- Purpose: hold a motor's shaft down in its bearings while the propeller pulls it up with 376 N.
- Datum: the lower bearing's bottom face. Its inner ring is 12 mm inside and 17.1 mm outside; only this ring may be touched.
- The shaft ends 0.5 mm above the datum, with an M6 thread 17 mm deep.
- Below the datum there is a fixed 23 mm bore, closed by a flat face 6.5 mm down. The part spins in it at up to 8,700 rpm, and nothing may touch.
- It also clamps the inner rings and the spacer between them.
- Outdoor air passes by. Make 48 a year.

With only 6.5 mm of depth, the 6 mm head of an M6 cap screw would leave no room for a collar. A disc 5 mm thick with a countersunk M6 sunk flush in it leaves 1.5 mm to the fixed face.

The disc is 16 mm across. That bears on the inner ring, stays inside its 17.1 mm edge, and runs 3.5 mm clear of the bore. Because the shaft stops 0.5 mm short, the screw's pull goes into the ring.

The countersink is 13.44 mm at its mouth and leaves only 1.6 mm of plain 6.6 mm hole above it. So little metal under a tightened screw calls for strong steel: 42CrMo4.

It is turned, drilled and countersunk from bar and parted off, then tumbled, blackened and oiled: in outdoor air the blackening alone would soon rust.

The model, in CadQuery:

```python
"""Collar. Its screw clamps both inner rings and their spacer against the shaft's shoulder, and carries the lift.

z = 0 is the countersunk underside; the top, at z = 5, lies on the datum, the lower bearing's bottom face.
"""

import cadquery as cq

SHOULDER_D = 16
COLLAR_T, COLLAR_BORE, COLLAR_SINK = 5, 6.6, 13.44  # for ISO 10642 M6

collar = (
    cq.Workplane("XY")
    .circle(SHOULDER_D / 2)
    .extrude(COLLAR_T)
    .faces("<Z")
    .workplane()
    .cskHole(COLLAR_BORE, COLLAR_SINK, 90)
)

result = collar
```
